Two M23 receptacles sit on this box at the rear of a servo motor, and its wiring is done inside. Distances run rearward from its front face, heights from the shaft axis. In front, a shield with a 94 mm spigot, 4.5 mm long with an O-ring, enters it; four M4 screws at (±43, 28.5) and (±28.5, -43) have their 7 mm seals at 5.8 mm. An 80 mm circle stays open for resolver and leads, and for the shield's earth screw, whose 8 mm head goes in from the rear, 36 mm from the axis. The receptacles stand on top at height 51.5 mm, 18 mm back and 16.5 mm to each side, with M3 screws 19.8 mm apart and a 12.9 mm lead sleeve below each. Cable ties are screwed down at (±44, 15), 18 mm back. The cover's inner face lies at 38.6 mm, over a 2 mm gasket to be squeezed to 1.6. Its 3.4 mm holes, 85 mm apart both ways, have 6 mm counterbores, 0.8 mm deep. Outline 103 mm square, splash-proof, 5,000 a year.

The gasket's squeeze should not depend on how hard someone tightens the cover. So four posts of 5.6 mm stand 2.4 mm above the rim. They enter the cover's counterbores by 0.8 mm and leave exactly 1.6 mm for the gasket, and they locate both pieces.

Die casting in A380 gives 3 mm walls at the rim, bosses and ribs in one shot, and the room opens straight to the rear. The sides need draft, so the top is cast high and milled flat for the receptacles. Ribs below it make the top 8 mm thick at the M3 threads, which keeps them blind and the box tight. The 13 mm lead holes are drilled, so the die needs no slide.

The front register is bored to 94 mm, 5 mm deep, and the opening behind it is 82 mm. The corner bosses are cored from the front against porosity. A pad on each side wall takes a tie's screw.

The part in CadQuery (millimetres):

```python
"""Connector box."""

import math
import cadquery as cq

FLANGE = 103
FLANGE_T = 8
HALF = FLANGE / 2  # the axis lies this high above the underside
HOUSING_L, SHIELD_L, BOX_L = 80, 27, 37
BODY_CORNER = 12
EDGE_ROUND = 1.5
GASKET_T = 2
GASKET_SQUEEZE = 0.4
POST_D = 5.6
POST_SUNK = 0.8
REAR_SCREW, COVER_SCREWS = (43, 28.5), (85, 85)
REAR_SCREWS = [(side * x, y) for x, y in (REAR_SCREW, (REAR_SCREW[1], -REAR_SCREW[0])) for side in (1, -1)]  # uneven, so that shield and box fit one way only
HOUSING_AT = FLANGE_T
SHIELD_AT = HOUSING_AT + HOUSING_L
BOX_AT = SHIELD_AT + SHIELD_L
GASKET_AT = BOX_AT + BOX_L
COVER_AT = GASKET_AT + GASKET_T - GASKET_SQUEEZE
POST_END = COVER_AT + POST_SUNK - BOX_AT
STOCK, DRAFT_OUT, DRAFT_IN, DRAFT_LOW, CAST_ROUND, STOCK_ROUND = 0.7, 1, 2, 3, 1, 0.6  # machining stock, drafts and root radius
LEAD_IN = 0.5  # chamfer on bores and spigots
PITCH = {3: 0.5, 4: 0.7, 6: 1}  # ISO 261 coarse
CLEARANCE = {3: 3.4, 4: 4.5}  # ISO 273 medium
COVER_TAP = 9
PAD_TAP = 6
TIE_TAP = 7.5
REAR_REGISTER = 94
REGISTER_DEPTH = 5
BOX_WALL, BOX_FLOOR, BOX_OPENING, BOX_BOSS_D, BOX_TOP_STOCK = 3, 6.5, 82, 10, 1.2
BOSS_CORES, BOSS_CORE_D, BOSS_CORE_L = (83, 83), 6, 22  # the bosses are cored from the front
SPOT_FACE_D, SPOT_FACE_AT = 7.3, 5.8  # seats that centre the bonded seals
TIE_PAD_X, TIE_PAD_W, TIE_PAD_H, TIE_SCREW = 40.5, 7, 18, (44, 15)  # a pad on each side wall, to which the plugs are tied
BOX_RIB_W, BOX_RIB_H, LEAD_HOLE = 5, 8, 13  # ribs for the connectors' blind threads
CONNECTOR_X, CONNECTOR_AT = 16.5, 133
FOOT_HOLES = 19.8


def slope(degrees):
    return math.tan(math.radians(degrees))


def polar(radius, degrees):
    return radius * math.cos(math.radians(degrees)), radius * math.sin(math.radians(degrees))


def turned(x, y, degrees):
    c, s = polar(1, degrees)
    return x * c - y * s, x * s + y * c


def four(spacing):
    """The corners of a hole pattern."""
    return [(sx * spacing[0] / 2, sy * spacing[1] / 2) for sx, sy in ((1, 1), (-1, 1), (-1, -1), (1, -1))]


def rounded(corners):
    """A sketch through corners (x, y) or (x, y, radius)."""
    wire = cq.Wire.makePolygon([cq.Vector(c[0], c[1]) for c in corners], close=True)
    for radius in dict.fromkeys(c[2] for c in corners if len(c) > 2):
        spots = [cq.Vector(c[0], c[1]) for c in corners if radius in c[2:]]
        wire = wire.fillet2D(radius, [v for v in wire.Vertices() if any((v.Center() - s).Length < 1e-6 for s in spots)])
    return cq.Sketch().face(wire)


def revolved(corners):
    """Half a section, from corners (r, z) or (r, z, radius), turned about the axis."""
    return cq.Workplane("XZ").placeSketch(rounded(corners)).revolve(360, (0, 0, 0), (0, 1, 0))


def inside(contour):
    """All that lies between a bored contour and the axis."""
    return revolved([(0, contour[0][1]), *contour, (0, contour[-1][1])])


def octagon(corner, inset=0, radius=EDGE_ROUND, top=0):
    """The corners of the body's square outline, drawn in by inset, its top raised by top."""
    a = HALF - inset
    b = HALF - corner - inset * slope(22.5)
    return [(x, y, radius) for x, y in ((a, b), (b - top, a + top), (top - b, a + top), (-a, b), (-a, -b), (-b, -a), (b, -a), (a, -b))]


def drill_depth(size, thread):
    return thread + 3 * PITCH[size] - 0.5


def tapped_hole(size, thread):
    """A blind thread that goes down from the origin, with its countersink and the drill's point."""
    core, depth = (size - PITCH[size]) / 2, drill_depth(size, thread)
    return revolved([(0, 0), (size / 2 + 0.2, 0), (size / 2, -0.2), (size / 2, -thread), (core, -thread),
                     (core, -depth), (0, -depth - core * slope(20))]).val()


BOX_CONTOUR = [(REAR_REGISTER / 2 + LEAD_IN, 0), (REAR_REGISTER / 2, 1), (REAR_REGISTER / 2, REGISTER_DEPTH)]
LEAD_HOLES = [(side * CONNECTOR_X, CONNECTOR_AT - BOX_AT) for side in (1, -1)]
TIE_SCREWS = [(side * TIE_SCREW[0], TIE_SCREW[1]) for side in (1, -1)]
FOOT_SCREWS = [(x + u, z + v) for x, z in LEAD_HOLES for u, v in four((FOOT_HOLES, FOOT_HOLES))]


def box_room(z):
    """The room in the connector box at that depth from its front face: between the cover's four bosses, and under the ribs for the connectors' screws."""
    lean = (BOX_L + STOCK - z) * slope(DRAFT_IN)
    wall, boss, rib, half, root = HALF - BOX_WALL - lean, (COVER_SCREWS[0] - BOX_BOSS_D) / 2 - lean, HALF - BOX_RIB_H - lean, BOX_RIB_W / 2 + lean, 2.5 - lean
    bosses = [(*turned(x, y, 90 * k), r) for k in range(4) for x, y, r in ((wall, boss, root), (boss, boss, BOX_BOSS_D / 2 + lean), (boss, wall, root))]
    ribs = [(x + u, y, r) for x in sorted({x for x, _ in FOOT_SCREWS}, reverse=True)
            for u, y, r in ((half, wall, root), (half, rib, 1.5 + lean), (-half, rib, 1.5 + lean), (-half, wall, root))]
    return rounded(bosses[:3] + ribs + bosses[3:]).moved(cq.Location((0, 0, z)))


def tie_pad():
    """It stands on the box's floor, against the wall at +X."""
    length, height = HALF - TIE_PAD_X + TIE_PAD_W, TIE_PAD_H - BOX_FLOOR + 1
    spread = height * slope(DRAFT_LOW)
    foot = cq.Sketch().rect(length + 2 * spread, TIE_PAD_W + 2 * spread).vertices().fillet(2.5 + spread)
    top = cq.Sketch().rect(length, TIE_PAD_W).vertices().fillet(2.5)
    return (
        cq.Workplane("XY", origin=(TIE_PAD_X + length / 2, TIE_SCREW[1], TIE_PAD_H - height))
        .placeSketch(foot, top.moved(cq.Location((0, 0, height))))
        .loft()
    )


def connector_box_casting():
    """Parted at its rear face."""
    back = BOX_L + STOCK
    pad = tie_pad()
    room = cq.Workplane("XY").placeSketch(box_room(BOX_FLOOR), box_room(back)).loft().cut(pad).cut(pad.mirror("YZ"))
    roots = room.edges().filter(
        lambda e: e.Center().z < TIE_PAD_H + 1 and abs(e.Center().x) > TIE_SCREW[0] + 3 and abs(e.Center().y - TIE_SCREW[1]) < TIE_PAD_W
    )
    room = room.newObject(room.faces("<Z").edges().vals() + roots.vals()).fillet(STOCK_ROUND)

    core = inside([(BOSS_CORE_D / 2, -STOCK), (BOSS_CORE_D / 2 - BOSS_CORE_L * slope(DRAFT_IN), BOSS_CORE_L, 2 * CAST_ROUND)]).val()
    opening = inside([(BOX_OPENING / 2 + 0.2, REGISTER_DEPTH - STOCK), (BOX_OPENING / 2, BOX_FLOOR)])

    lean = (back + STOCK) * slope(DRAFT_OUT)
    front = rounded(octagon(BODY_CORNER, lean, EDGE_ROUND - lean, BOX_TOP_STOCK))
    rear = rounded(octagon(BODY_CORNER, top=BOX_TOP_STOCK))
    return (
        cq.Workplane("XY")
        .placeSketch(front.moved(cq.Location((0, 0, -STOCK))), rear.moved(cq.Location((0, 0, back))))
        .loft()
        .cut(room)
        .copyWorkplane(cq.Workplane("XY"))
        .pushPoints(four(BOSS_CORES))
        .cutEach(lambda loc: core.moved(loc), useLocalCoords=True)
        .cut(opening)
    )


def level(z):
    return cq.Workplane("XY", origin=(0, 0, z))


machined = cq.Workplane("XY").box(2 * FLANGE, FLANGE + HALF, BOX_L, centered=(True, False, False)).translate((0, -FLANGE, 0))
top = cq.Workplane(cq.Plane(origin=(0, HALF, 0), xDir=(1, 0, 0), normal=(0, 1, 0)))  # its y runs towards the front
cover_thread, tie_thread, foot_thread = tapped_hole(3, COVER_TAP), tapped_hole(3, TIE_TAP), tapped_hole(3, PAD_TAP)

box = connector_box_casting().intersect(machined).cut(inside(BOX_CONTOUR))

# the posts stand on the gasket's seat
box = box.copyWorkplane(level(BOX_L)).pushPoints(four(COVER_SCREWS)).circle(POST_D / 2).extrude(POST_END - BOX_L)

box = (
    box.copyWorkplane(level(BOX_FLOOR))
    .pushPoints(REAR_SCREWS)
    .cboreHole(CLEARANCE[4], SPOT_FACE_D, BOX_FLOOR - SPOT_FACE_AT)
    .copyWorkplane(level(POST_END))
    .pushPoints(four(COVER_SCREWS))
    .cutEach(lambda loc: cover_thread.moved(loc), useLocalCoords=True)
    .copyWorkplane(level(TIE_PAD_H))
    .pushPoints(TIE_SCREWS)
    .cutEach(lambda loc: tie_thread.moved(loc), useLocalCoords=True)
    .copyWorkplane(top)
    .pushPoints([(x, -z) for x, z in LEAD_HOLES])
    .hole(LEAD_HOLE, BOX_RIB_H + 2)
    .copyWorkplane(top)
    .pushPoints([(x, -z) for x, z in FOOT_SCREWS])
    .cutEach(lambda loc: foot_thread.moved(loc), useLocalCoords=True)
)

result = box
```
